Fifteen thousand times a year, a drone's terrain computer is shut into a plastic box on a leg, and this part is the box's outer face, in sun and rain. The box's rim is 76 mm wide and 109 mm high with 4 mm corners, and the joint is bedded in sealant. From the rim's centre, four 2.2 mm screws with heads 4.2 mm across and 1.8 mm high lie at (±33, ±49.5), and two 3 mm light pipes for status lamps pass through at (-28, -28.5) and (28, -41.5). It carries no load but handling.

With no load to carry, the lid is a flat plate, moulded in ASA because it faces the sun and needs no paint. Its outline follows the rim, and a 1 mm chamfer softens the outer edge for the hand.

The screws set the thickness. At 3 mm there is room for a 4.8 mm recess, 1.4 mm deep, that takes most of each head, and 1.6 mm of plastic stays under it. The middle doesn't need that much, so a 1 mm pocket of 58 by 91 mm on the inner side brings it down to 2 mm and saves nearly 6 g. The full-thickness border around it gives the sealant a flat face.

The light pipes have 3.2 mm holes, 0.2 mm over their size for adhesive. Everything draws in one direction, so a plain two-plate mould is enough.

The part in OpenSCAD (millimetres):

```openscad
/*
Computer lid, drawn in the leg's frame: z runs up the leg, and the outer face looks toward -y.

The rim's centre is at (0, -43, 170.5); places measured from it run along x and z.
*/

$fn = 96;

eps = 0.01;
SIDES = [1, -1]; // toward +x, toward -x
BOND = 0.2; // glue gap on a diameter
SMALL_CLEAR = 2.5;
BOX_W = 76;
BOX_FROM = 116;
BOX_TO = 225;
BOX_SEAM = -43;
BOX_FACE = -46;
BOX_SCREWS = [for (z = [121, 220], s = SIDES) [s * 33, z]];
BOX_LAMPS = [[-28, 142], [28, 129]];
BOX_R = 4;
BOX_CHAMFER = 1;
RECESS_INSET = 9;
RECESS_DEPTH = 1;
RECESS_R = 1;

module holes(d, spots, z0, z1) {
    for (p = spots)
        translate([p[0], p[1], z0])
            cylinder(d = d, h = z1 - z0);
}

// The rounded plate, chamfered around its outer face
module plate() {
    thick = BOX_SEAM - BOX_FACE;
    hull()
        for (x = [-BOX_W / 2 + BOX_R, BOX_W / 2 - BOX_R],
             y = [BOX_FROM + BOX_R, BOX_TO - BOX_R])
            translate([x, y, -BOX_SEAM]) {
                cylinder(r = BOX_R, h = thick - BOX_CHAMFER);
                translate([0, 0, thick - BOX_CHAMFER])
                    cylinder(r1 = BOX_R, r2 = BOX_R - BOX_CHAMFER, h = BOX_CHAMFER);
            }
}

module recess() {
    by = RECESS_INSET + RECESS_R;
    translate([0, 0, -BOX_SEAM - eps])
        linear_extrude(RECESS_DEPTH + eps)
            offset(r = RECESS_R)
                translate([-BOX_W / 2 + by, BOX_FROM + by])
                    square([BOX_W - 2 * by, BOX_TO - BOX_FROM - 2 * by]);
}

// x and y here are the leg's x and z
rotate([90, 0, 0])
    difference() {
        plate();
        recess();
        holes(SMALL_CLEAR, BOX_SCREWS, -BOX_SEAM - eps, -BOX_FACE + eps);
        holes(4.8, BOX_SCREWS, 1.6 - BOX_SEAM, -BOX_FACE + eps);
        holes(3 + BOND, BOX_LAMPS, -BOX_SEAM - eps, -BOX_FACE + eps);
    }
```
